Needed: 400 a year of the part that closes the underside of a drone's motor housing, carries the motor's drive and takes away its heat. The datum is the motor's axis at the housing's lower face. That face is 80 mm across, with an opening of 76 mm, and has four 9 mm bosses with M3 threads on a 69 mm circle.

The 55 g drive is a disc of 54 mm with flats 34 mm apart, held by two M3 threads 30 mm apart, and sheds its heat through its base. With its plugs it is 25.7 mm high, but the motor's fixing screws reach down to 24.5 mm above the face, and the screw in the end of its shaft, which turns, to 23.8 mm. A navigation light 15 mm across hangs from the same face, 46 mm from the axis. Downwash, dust and spray mist reach everything, and some water will get inside.

Height decides the shape. Drive and plugs need 25.7 mm where only 23.8 is free, so the floor is sunk 4 mm below the joint. This leaves 2.1 mm under the turning shaft screw and 2.8 mm under the motor's fixing screws.

Aluminium carries the drive's heat through a 2 mm floor into the downwash. The part is round, so it is turned from 6061-T6 and then drilled in a jig.

The flange is 76 mm across and clears the light by 0.5 mm. It only just fills the opening, so it bears on the bosses and does not lap the wall: some mist gets in round its edge. The dish is 62 mm outside, which leaves room for the cover screws' heads beside it. A rim 1.5 mm high and 59.8 mm across fits between the four bosses with 0.1 mm of play and centres the cover before any screw goes in.

Six 5 mm drain holes lie beside the drive's flats, where the drive does not cover them.

The model, in OpenSCAD:

```openscad
// Pod cover.

$fn = 96;

CLEAR_3 = 3.4;
LEAD = 0.5;
COVER_SCREW_R = 34.5;
POD_BOSS_R = 4.5;
COVER_R = 38;
COVER_T = 2;
COVER_DISH = 31;
COVER_DEEP = 6;
COVER_PILOT = 1.5;
DRAIN_D = 5;
DRAIN_Y = 21;
DRIVE_SCREW_X = 15;
eps = 0.01;

function ring_of(radius, count, start = 0) =
    [for (k = [0:count - 1]) let (a = start + 360 * k / count) radius * [cos(a), sin(a)]];

// A round piece from its half section of (radius, height).
module turned(profile) {
    rotate_extrude($fn = 192) polygon(profile);
}

module bore(at, d, depth) {
    translate([at[0], at[1], -COVER_DEEP - eps])
        cylinder(d = d, h = depth + 2 * eps);
}

COVER_SCREWS = ring_of(COVER_SCREW_R, 4, 45);
COVER_PILOT_R = COVER_SCREW_R - POD_BOSS_R - 0.1;
COVER_PROFILE = [
    [0, -COVER_DEEP],
    [COVER_DISH - 1.5, -COVER_DEEP],
    [COVER_DISH, -COVER_DEEP + 1.5],
    [COVER_DISH, -COVER_T],
    [COVER_R - LEAD, -COVER_T],
    [COVER_R, -COVER_T + LEAD],
    [COVER_R, 0],
    [COVER_PILOT_R, 0],
    [COVER_PILOT_R, COVER_PILOT - LEAD],
    [COVER_PILOT_R - LEAD, COVER_PILOT],
    [COVER_PILOT_R - 2, COVER_PILOT],
    [COVER_PILOT_R - 2, COVER_T - COVER_DEEP],
    [0, COVER_T - COVER_DEEP]
];
COVER_HOLES = [
    for (at = COVER_SCREWS) [at, CLEAR_3],
    for (side = [1, -1]) [[side * DRIVE_SCREW_X, 0], CLEAR_3],
    for (side = [1, -1], x = [-8, 0, 8]) [[x, side * DRAIN_Y], DRAIN_D]
];

module cover() {
    difference() {
        turned(COVER_PROFILE);
        for (hole = COVER_HOLES)
            bore(hole[0], hole[1], COVER_DEEP);
    }
}

cover();
```
